Two paint pumps stand rigidly side by side, and their outlets meet in a two-piece block between them; this is the piece for one pump. The datum is the centre of the flat joint with the other piece. That piece has a 9 mm passage at the centre and M6 threads at ±15 mm across and ±16 mm up, for flange screws with heads 14.2 mm wide, and an O-ring of 13 × 2 mm seals the joint. This pump's G3/8 adapter comes in from the side, parallel to the joint and 12 mm in front of it, with the seat on the pump 48 mm from the centre. The pumps' threads are not timed, so the two pieces may meet up to 1.04 mm out of line. Pressure is 207 bar, 225 at the relief valve; 600 a year.

Offset between the pumps has to be taken up somewhere, and a flat face joint can do it. The M6 screws go through 8.5 mm holes, so the halves may slide 1.25 mm from centre before they are tightened, against the 1.04 mm asked.

The block is 48 × 46 × 24 mm, milled from flat bar in free-cutting steel 11SMnPb30 and nickel plated. At this volume a bar with drilled passages needs no casting tools. The 48 mm width leaves 24 mm for the adapter on the pump's side.

A 24 mm thickness puts the G3/8 port in the middle. The least wall round its thread is 3.4 mm, beside the screw holes: 22.5 MPa × 16.7 / (2 × 3.4) = 55 MPa. The 9 mm passages from port and joint meet inside.

The O-ring lies in a recess 17 mm wide and 1.5 mm deep. Pressure there pushes the halves apart with 5.1 kN, or 1.3 kN a screw.

CAD program (FreeCAD, mm):

```python
"""Front manifold half."""

import FreeCAD as App
import Part
from FreeCAD import Vector

PORT = (16.7, 1.337)
PORT_DEPTH = 12
PASSAGE = 9
BLOCK_W, BLOCK_H, FRONT_T, BLOCK_PORT, BLOCK_RING = 48, 46, 24, 12, (17, 1.5)
BLOCK_FLOAT = 8.5  # holes for M6: the halves may meet 1.25 off, and half a turn of pump and nipple is 1.04

BLOCK_HOLES = [(15, 16), (-15, 16), (15, -16), (-15, -16)]

PIPE_DRILLS = {PORT: 15.25}

half = Part.makeBox(BLOCK_W, BLOCK_H, FRONT_T, Vector(-BLOCK_W / 2, -BLOCK_H / 2, 0))
uprights = [e for e in half.Edges if e.BoundBox.ZLength > FRONT_T / 2]
half = half.makeFillet(5, uprights)

d, pitch = PORT
port = Vector(BLOCK_W / 2, 0, BLOCK_PORT)
inward = Vector(-1, 0, 0)
half = half.cut(Part.makeCylinder(d / 2, PORT_DEPTH, port, inward))
half = half.cut(Part.makeCylinder(PIPE_DRILLS[PORT] / 2, PORT_DEPTH + 3 * pitch, port, inward))
half = half.cut(Part.makeCylinder(PASSAGE / 2, BLOCK_W / 2, port, inward))

half = half.cut(Part.makeCylinder(PASSAGE / 2, BLOCK_PORT + PASSAGE / 2))
half = half.cut(Part.makeCylinder(BLOCK_RING[0] / 2, BLOCK_RING[1]))
for x, y in BLOCK_HOLES:
    half = half.cut(Part.makeCylinder(BLOCK_FLOAT / 2, FRONT_T, Vector(x, y, 0)))

result = half
Part.show(result)
```
